- Guides and seals the needle of a gas valve on a cutting torch, and closes the valve's chamber.
- Datum: the flat face on the torch head where it seats.
- Head: M12 × 1 thread, 8.5 mm deep, its mouth widened to 13 mm for the first 2 mm. An O-ring of 10 × 1.5 mm seals there.
- Needle when shut: M8 × 1 thread from 7 mm below the face up to the face, then a 5.95 mm stem. The stem's O-ring, 4.2 × 1 mm, sits in a groove of 4.4 mm diameter, 5.2 to 6.5 mm above the face.
- The needle opens by 2 mm and must not come out when unscrewed too far.
- A knob begins 12 mm above the face.
- Oxygen at 5 bar or acetylene at 0.3 bar; no grease in the gas ways.
- Six in each machine: 12,000 a year.

At 12,000 a year this should come off a lathe complete, so I turn it from hexagon brass bar, 15.9 mm across flats. The hexagon is the spanner grip and seats on the head. It is 11 mm high and stays 1 mm below the knob.

Outside, the M12 thread ends in a relief of 10.7 mm diameter. The O-ring lies there, squeezed by about a fifth against the head's 13 mm recess.

The needle goes in from below. Its M8 thread ends 2 mm above the face at a step down to 7 mm. The needle meets this step after two turns, so it can't be screwed out under pressure.

A short cone from 7 to 6 mm leads the stem's O-ring into its bore without cutting it. In the 6 mm bore the 1 mm cord has 0.8 mm of room, again a fifth of squeeze. The bore runs on to the top, so the ring stays inside it over the full lift.

CAD program (CadQuery, mm):

```python
"""Valve bonnet."""

import math
import cadquery as cq

VALVE_LIFT = 2
BONNET_AF, BONNET_GLAND = 15.875, 2  # the O-ring 10 x 1.5 lies in the thread's relief, squeezed by a fifth
BONNET_TOP = 11

# outlines as (r, z)
outside = [
    (5.4, -7),
    (6, -6.4),
    (6, -BONNET_GLAND),
    (10.7 / 2, -BONNET_GLAND),
    (10.7 / 2, 0),
    (BONNET_AF / 2, 0),
    (1.17 * BONNET_AF / 2, 0.05 * BONNET_AF),
    (1.17 * BONNET_AF / 2, BONNET_TOP - 0.05 * BONNET_AF),
    (BONNET_AF / 2, BONNET_TOP),
]
bore = [(4, -7), (4, VALVE_LIFT), (3.5, VALVE_LIFT), (3.5, 3.6), (3, 4.5), (3, BONNET_TOP)]


def hexagon(af, z0, z1):
    """Cuts six flats."""
    return (
        cq.Workplane("XY", origin=(0, 0, z0))
        .circle(af)
        .polygon(6, af / math.cos(math.pi / 6))
        .extrude(z1 - z0)
    )


bonnet = (
    cq.Workplane("XZ")
    .polyline(outside + bore[::-1])
    .close()
    .revolve(360, (0, 0, 0), (0, 1, 0))
    .cut(hexagon(BONNET_AF, 0, BONNET_TOP))
)

result = bonnet
```
